- A removable bridge under the wheel opening in a robot's side. It ties the frame together there and comes off for a tyre change.
- Datum: the opening's middle, on the side wall's outer face, at floor level; y along the robot, depth outward.
- Side wall: two legs, each from y ±114 to ±355, with M6 threads at y ±126, ±144 and ±162, z 80.
- Floor pan: ends at y ±106. Its underside is at z 30, and its outer edge rises to z 70 with its outer face at depth 83.7. The sill closes this gap in line.
- Pin locks on the wall begin at y ±281.
- Load: 3 kN of pull along y between the legs, and scrapes from below.
- Wet, dirty floors. 600 a year.

One folded piece can do both jobs, as a tie and as the missing length of floor. I take 4.76 mm S235, laser cut and folded to a channel 210 mm long, which leaves 1 mm to the pan at each end. Its underside lies at z 30 and its outer leg rises to z 70, so the pan's line runs through.

The back of the channel widens into a 348 mm strap, 38 mm high, that reaches over both legs. Three M6 screws at each end carry 1 kN apiece by clamping. Across a screw hole the strap has (38 - 6.6) x 4.76 = 149 mm², so 3 kN gives 20 MPa. All six screws go in from outside, where a technician can reach them. The clamped ends stay free of paint, so the joint doesn't settle.

The model, in CadQuery:

```python
"""Sill. Ties a side wall's legs together across the wheel arch and closes the pan's side; it comes off for a change of tyre.
The origin is the brief's datum, but here x runs along the robot, y up from the floor and z outward from the wall."""

import cadquery as cq

SKIRT_T = 1.52
FRAME_T = 4.76
FRAME_R = 5  # inside radius of the base pan's bends
CLEAR = {3: 3.4, 4: 4.5, 5: 5.5, 6: 6.6, 8: 9, 10: 11}  # ISO 273 medium
WIDTH = 800
HALF_W = WIDTH / 2
CLEARANCE, PAN_TOP = 30, 70
WALL_X = 310
CORE_X = WALL_X + FRAME_T
SIDE_LEDGE = HALF_W - CORE_X
WHEEL_GAP = 106
SILL_HALF, SILL_Z, SILL_SCREWS = 174, (60, 98), [(way * y, 80) for way in (-1, 1) for y in (126, 144, 162)]

depth, half = SIDE_LEDGE - SKIRT_T, WHEEL_GAP - 1
floor_top = CLEARANCE + FRAME_T

# The bent sheet: inside bends first, then the outside ones
channel = (
    cq.Workplane("ZY", origin=(half, 0, 0))
    .polyline([
        (0, SILL_Z[1]),
        (0, CLEARANCE),
        (depth, CLEARANCE),
        (depth, PAN_TOP),
        (depth - FRAME_T, PAN_TOP),
        (depth - FRAME_T, floor_top),
        (FRAME_T, floor_top),
        (FRAME_T, SILL_Z[1]),
    ])
    .close()
    .extrude(2 * half)
    .edges("|X")
    .filter(lambda e: abs(e.Center().y - floor_top) < 0.01)
    .fillet(FRAME_R)
    .edges("|X and <Y")
    .fillet(FRAME_R + FRAME_T)
)

# The plate that screws to the legs
plate = (
    cq.Workplane("XY", origin=(0, SILL_Z[0], 0))
    .box(2 * SILL_HALF, SILL_Z[1] - SILL_Z[0], FRAME_T, centered=(True, False, False))
    .edges("|Z")
    .fillet(5)
)
screw_holes = cq.Workplane("XY").pushPoints(SILL_SCREWS).circle(CLEAR[6] / 2).extrude(FRAME_T)

result = channel.union(plate).cut(screw_holes)
```
